- Oil-tight body of a worm gearbox; 20,000 a year. Datum: output axis at mid-width. The worm axis lies 49.5 mm above, square to it.
- Side covers: joint faces 24.5 either side; rims 107 across, spigots 87.45 × 4; four M5 screws each, radius 48 at 45°, entering 8.
- Wheel 82.5 × 12 enters sideways, beneath the fitted worm (underside 39 above datum).
- Worm enters from the rear with its bearings. Front: 37 × 7, inner face 39 forward, floating. Rear: 47 × 14, inner face 40.5 back, 1,250 N thrust both ways; then 0.25 shim, 47 × 1.75 circlip, 47 × 7 press-in cap.
- Motor flange: joint 52.5 forward, pilot 36.95 × 5.5; M5 × 14 screws from behind, entering it by 8, at ±38 across, −7 and +20 from worm axis.
- M10 × 1 filling plug, rear, datum height.
- 50 Nm reaction, 0.35 bar, 90 W heat.

Two crossing bores, a sealed body and 90 W to shed suit a pressure die casting in A380, and the volume pays for a die with three slides. The die opens along the output axis.

The wheel sets the main bore. Lowered by 2.4 mm, it passes under the worm at 38.85 and reaches 43.65 below the axis, so the bore is 87.5. It runs straight through and centres both covers in one cut.

The worm's bores step from 47 down to 37, so the front bearing slides through from the rear. The step at 40.5 takes thrust one way and the circlip groove takes it the other.

Below the worm's tunnel the drum is waisted to a radius of 48, which leaves a 4.25 mm wall. Its ends stay wide to meet the cover rims, and bosses carry the lower tapped holes. Four fins, 2 mm thick at their tips, sit in the waist. Ears 6 mm thick take the flange screws.

The part in CadQuery (millimetres):

```python
"""Housing."""

import cadquery as cq
from math import atan2, cos, degrees, hypot, radians, sin, tan

CENTRES = 49.5
DRAFT = 1.5  # on the die castings
STOCK, BORE_STOCK, CAST_FILLET = 0.5, 0.3, 1  # on their faces, bores and corners
LEAD_IN = 0.8
SLOPE = tan(radians(DRAFT))
MODULE = 1
TEETH = 80
WHEEL_PITCH_R = MODULE * TEETH / 2
FRONT_BEARING = (25, 37, 7)
REAR_BEARING = (17, 47, 14)
REAR_BEARING_AT = 40.5
BORE_CLIP = (41.5, 49.5, 1.75)
WORM_SHIM = (37, 47, 0.25)
CLIP_PLAY, SHAFT_CLIP_AT = 0.1, REAR_BEARING_AT + REAR_BEARING[2]
BORE_CLIP_AT = SHAFT_CLIP_AT + WORM_SHIM[2]
SCREW, SCREW_CORE, SCREW_CLEAR, TAP_DEPTH, DRILL_DEPTH, DRILL_POINT = 5, 4.2, 5.5, 9.3, 10.6, 140  # M5
DRUM_R, SEAT, SEAT_R, SCREW_R = 54.5, 24.5, 54, 48
TUNNEL_SIDE, TUNNEL_TOP, TOP_FLAT, SIDE_FLAT = 22.5, 26.5, 11.5, 13  # half sizes of the octagon
BOSS_R, BOSS_FLAT, BOSS_FROM, REAR = 30, 28, 36.5, 63.5
FINS, FIN, FIN_FOOT, FIN_LOW, FIN_LEAN = (5.5, 14), 2, 39.5, 54.5, 13
WAIST_R, WAIST_HALF, LUG_R = 48, 19.5, 6  # the drum between its two flanges, and the bosses of the lower screws
SPIGOT_D, WAIST_TOP, LUG_END = 87.5, 28, 10.5
DIMPLE_D, DIMPLE, DIMPLE_R, DIMPLE_ANGLES = 4.5, 5, 49, (36, 56, 124)  # core out the corners between drum and tunnel
TUNNEL_CORE_R, TUNNEL_CORE_UP, CORES_MEET = 19.2, 1.5, 36
FRONT, THROAT_R, THROAT_FROM, EAR, EAR_R = 52.5, 22.3, 37, 6, 6
EAR_X, EAR_Z = 38, (-7, 20)  # flange screws, from the worm's axis; they come out past the covers
PLUG_D = 10
PLUG_BOSS_D = 16
PLUG_FACE = 55.5
# Sketch plane and direction of the axis in it
ON_OUTPUT, ON_PORT = (cq.Plane.named("XY"), (1, 0)), (cq.Plane.named("XY"), (0, 1))
ON_WORM = (cq.Plane.named("XY", origin=(0, 0, CENTRES)), (0, 1))
COVER_HOLES = [(SCREW_R * cos(radians(a)), SCREW_R * sin(radians(a))) for a in (45, 135, 225, 315)]
EAR_HOLES = [(side * EAR_X, z) for side in (-1, 1) for z in EAR_Z]


def turned(points, plane=cq.Plane.named("XZ"), axis=(0, 1)):
    """A solid of revolution."""
    return cq.Workplane(plane).polyline(points).close().revolve(360, (0, 0, 0), (*axis, 0))


def placed(tool, workplane, points):
    """Copies of a tool at points of a workplane."""
    return workplane.pushPoints(points).eachpoint(lambda loc: tool.val().moved(loc), True)


def screw_core():
    """The tapered lead that the die leaves for an M5 hole."""
    r = SCREW_CORE / 2 - 0.2
    return turned([(0, 0), (r, 0), (r - 2 * DRILL_DEPTH * SLOPE, -DRILL_DEPTH), (0, -DRILL_DEPTH)])


def tapped_hole():
    """A blind M5 hole down from z = 0, with the drill's point."""
    r = SCREW_CORE / 2
    point = r / tan(radians(DRILL_POINT / 2))
    return turned([(0, 0), (SCREW / 2, 0), (SCREW / 2, -TAP_DEPTH), (r, -TAP_DEPTH), (r, -DRILL_DEPTH), (0, -DRILL_DEPTH - point)])


def worm_tunnel():
    front, ridge = FRONT + STOCK, TUNNEL_TOP + TOP_FLAT * SLOPE
    tunnel = (
        cq.Workplane("XZ", origin=(0, -front, CENTRES))
        .polyline([(0, -ridge), (TOP_FLAT, -TUNNEL_TOP), (TUNNEL_SIDE, -SIDE_FLAT), (TUNNEL_SIDE, SIDE_FLAT), (TOP_FLAT, TUNNEL_TOP), (0, ridge)])
        .close()
        .extrude(-front - BOSS_FROM)
    )
    # It narrows to a round throat at the front bearing
    return tunnel.intersect(
        turned([(0, -front), (THROAT_R, -front), (THROAT_R, -THROAT_FROM), (BOSS_R, 10 - THROAT_FROM), (BOSS_R, REAR), (0, REAR)], *ON_WORM)
    )


def rear_boss():
    wide = SEAT + STOCK
    boss = turned([(0, BOSS_FROM - 4), (BOSS_R, BOSS_FROM), (BOSS_R - STOCK, REAR), (0, REAR)], *ON_WORM)
    flats = (  # side flats
        cq.Workplane(ON_WORM[0])
        .polyline([(0, 0), (TUNNEL_SIDE, BOSS_FROM - 8), (BOSS_FLAT, BOSS_FROM + 3), (BOSS_FLAT, REAR), (0, REAR)])
        .close()
        .extrude(BOSS_R + 1, both=True)
    )
    # Room for the cover
    cover = turned([(wide, 0), (wide, DRUM_R - wide * SLOPE), (BOSS_R, DRUM_R), (BOSS_R, 0)], *ON_OUTPUT)
    return boss.intersect(flats).cut(cover)


def flange_ear():
    low, high, tip = CENTRES + EAR_Z[0] - EAR_R, CENTRES + EAR_Z[1] + EAR_R, EAR_X + EAR_R
    front, back = -FRONT - STOCK, EAR - FRONT + STOCK / 2
    ear = (
        cq.Workplane("XZ", origin=(0, front, 0))
        .polyline([(0, low - tip * SLOPE), (tip, low), (tip, high), (0, high + tip * SLOPE)])
        .close()
        .extrude(-2 * EAR)
        .edges("|Y and >X")
        .fillet(EAR_R - 1)
    )
    drafted = (
        cq.Workplane("XY")
        .polyline([(0, front), (tip, front), (tip, back), (0, back + tip * SLOPE)])
        .close()
        .extrude(2 * high)
    )
    return ear.intersect(drafted)


def drum_waist():
    """What the slides take out of the drum, below the tunnel."""
    out = DRUM_R + 1
    corner, lean = WAIST_HALF - 1, atan2(out - WAIST_R, 1)
    trim = CAST_FILLET * tan(lean / 2)  # from the corner to the ends of its fillet
    waist = (
        cq.Workplane("XY")
        .moveTo(0, WAIST_R)
        .lineTo(corner - trim, WAIST_R)
        .tangentArcPoint((corner + trim * cos(lean), WAIST_R + trim * sin(lean)), relative=False)
        .lineTo(WAIST_HALF, out)
        .lineTo(0, out)
        .close()
        .revolve(360, (0, 0, 0), (1, 0, 0))
    )
    below = (
        cq.Workplane("YZ")
        .polyline([(-out, -2 * out), (out, -2 * out), (out, WAIST_TOP), (0, WAIST_TOP - 2 * out * SLOPE), (-out, WAIST_TOP)])
        .close()
        .extrude(SEAT)
    )
    waist = waist.intersect(below)
    # leaves a boss round each lower screw, which runs up into the wall
    normal = cq.Vector(cos(radians(DRAFT)), 0, sin(radians(DRAFT)))
    lug_plane = cq.Plane(origin=normal * LUG_END, xDir=(0, 1, 0), normal=normal)
    for y, z in COVER_HOLES[2:]:
        dy, dz = 2 * y / abs(y), 3 * LUG_R
        lug = (
            cq.Workplane(lug_plane)
            .moveTo(y + dy / 2, z + dz / 2)
            .slot2D(hypot(dy, dz) + 2 * LUG_R, 2 * LUG_R, degrees(atan2(dz, dy)))
            .extrude(SEAT)
        )
        waist = waist.cut(lug)
    return waist


def cooling_fins():
    reach = FIN_FOOT + FIN_LOW * tan(radians(FIN_LEAN))
    tip, root = FIN / 2, FIN / 2 + FIN_LOW * SLOPE
    fins = cq.Workplane("XZ")
    for x in FINS:
        fins = fins.polyline([(x - tip, -FIN_LOW), (x + tip, -FIN_LOW), (x + root, 0), (x - root, 0)]).close()
    outline = (
        cq.Workplane("YZ")
        .polyline([(-FIN_FOOT, -FIN_LOW), (FIN_FOOT, -FIN_LOW), (reach, 0), (-reach, 0)])
        .close()
        .extrude(SEAT)
    )
    return fins.extrude(DRUM_R, both=True).intersect(outline)


def tunnel_cores():
    """What the front and the rear slide leave hollow: the tunnel, and the lead of the oil port."""
    bore, seat, shoulder = FRONT_BEARING[1] / 2 - BORE_STOCK, REAR_BEARING[1] / 2 - BORE_STOCK, REAR_BEARING_AT + STOCK
    front = turned([(0, -FRONT - STOCK), (bore, -FRONT - STOCK), (bore - (FRONT - CORES_MEET) * SLOPE, -CORES_MEET), (0, -CORES_MEET)], *ON_WORM)
    rear = turned([(0, shoulder), (seat - (REAR - shoulder) * SLOPE, shoulder), (seat, REAR), (0, REAR)], *ON_WORM)
    tip = TUNNEL_CORE_R - (shoulder + CORES_MEET) * tan(radians(1))
    middle = turned([(0, -CORES_MEET), (tip, -CORES_MEET), (TUNNEL_CORE_R, shoulder), (0, shoulder)], *ON_WORM)
    port = turned([(0, WAIST_R - 2), (PLUG_D / 2 - 1.3, WAIST_R - 2), (PLUG_D / 2 - 0.8, PLUG_FACE + STOCK), (0, PLUG_FACE + STOCK)], *ON_PORT)
    return front, rear, middle.translate((0, 0, TUNNEL_CORE_UP)), port


def housing_casting():
    wide, chamber, port = SEAT + STOCK, SPIGOT_D / 2 - BORE_STOCK, PLUG_FACE + STOCK
    # One half, from x = 0 outwards
    half = turned([(0, 0), (0, DRUM_R), (wide, DRUM_R - wide * SLOPE), (wide, 0)], *ON_OUTPUT).cut(drum_waist())
    for part in (worm_tunnel(), rear_boss(), cooling_fins(), flange_ear()):
        half = half.union(part)
    port_boss = turned([(0, 0), (PLUG_BOSS_D / 2 + port * SLOPE, 0), (PLUG_BOSS_D / 2, port), (0, port)], *ON_PORT)
    half = half.union(port_boss.intersect(cq.Workplane("XY").box(PLUG_BOSS_D, 3 * port, 2 * PLUG_BOSS_D, centered=(False, True, True))))
    half = half.cut(turned([(0, 0), (0, chamber - wide * SLOPE), (wide, chamber), (wide, 0)], *ON_OUTPUT))
    half = half.cut(placed(screw_core(), cq.Workplane("YZ", origin=(wide, 0, 0)), COVER_HOLES))
    dimple = turned([(0, 0), (DIMPLE_D / 2 - STOCK, 0), (DIMPLE_D / 2, DIMPLE), (0, DIMPLE)])
    dimples = [(DIMPLE_R * cos(radians(a)), DIMPLE_R * sin(radians(a))) for a in DIMPLE_ANGLES]
    half = half.cut(placed(dimple, cq.Workplane("YZ", origin=(wide - DIMPLE, 0, 0)), dimples))
    casting = half.union(half.mirror("YZ"))
    for core in tunnel_cores():
        casting = casting.cut(core)
    return casting


bore, seat, groove = FRONT_BEARING[1] / 2, REAR_BEARING[1] / 2, BORE_CLIP[1] / 2
near, far = BORE_CLIP_AT - CLIP_PLAY, BORE_CLIP_AT + BORE_CLIP[2]
housing = housing_casting()
# Seat of the motor flange and its screw holes
flange = cq.Plane.named("XZ", origin=(0, -FRONT, CENTRES))
housing = housing.cut(cq.Workplane(flange).rect(3 * EAR_X, 2 * BOSS_R).extrude(2 * STOCK))
housing = housing.cut(cq.Workplane(flange).pushPoints(EAR_HOLES).circle(SCREW_CLEAR / 2).extrude(-EAR - 1))
# One line of bores for the worm's bearings, with the circlip's groove
housing = housing.cut(
    turned([(0, -FRONT), (bore + LEAD_IN, -FRONT), (bore, LEAD_IN - FRONT), (bore, REAR_BEARING_AT), (seat, REAR_BEARING_AT), (seat, near),
            (groove, near), (groove, far), (seat, far), (seat, REAR - LEAD_IN), (seat + LEAD_IN, REAR), (0, REAR)], *ON_WORM)
)
# Seats of the covers and of the flange screws
for side in (1, -1):
    cover = cq.Plane(origin=(side * SEAT, 0, 0), xDir=(0, side, 0), normal=(side, 0, 0))
    housing = housing.cut(cq.Workplane(cover).circle(SEAT_R).extrude(EAR_X))
    housing = housing.cut(cq.Workplane(cover).moveTo(side * (EAR - FRONT + 1), CENTRES).rect(2, 2 * BOSS_R).extrude(EAR_X))
    housing = housing.cut(placed(tapped_hole(), cq.Workplane(cover), COVER_HOLES))
# One bore right through centres both covers
housing = housing.cut(cq.Workplane("YZ").circle(SPIGOT_D / 2).extrude(SEAT, both=True))
# Oil port
housing = housing.copyWorkplane(cq.Workplane("ZX", origin=(0, PLUG_FACE + STOCK, 0))).cboreHole(
    PLUG_D, PLUG_BOSS_D + 2, STOCK, PLUG_FACE - WHEEL_PITCH_R
)

result = housing
```
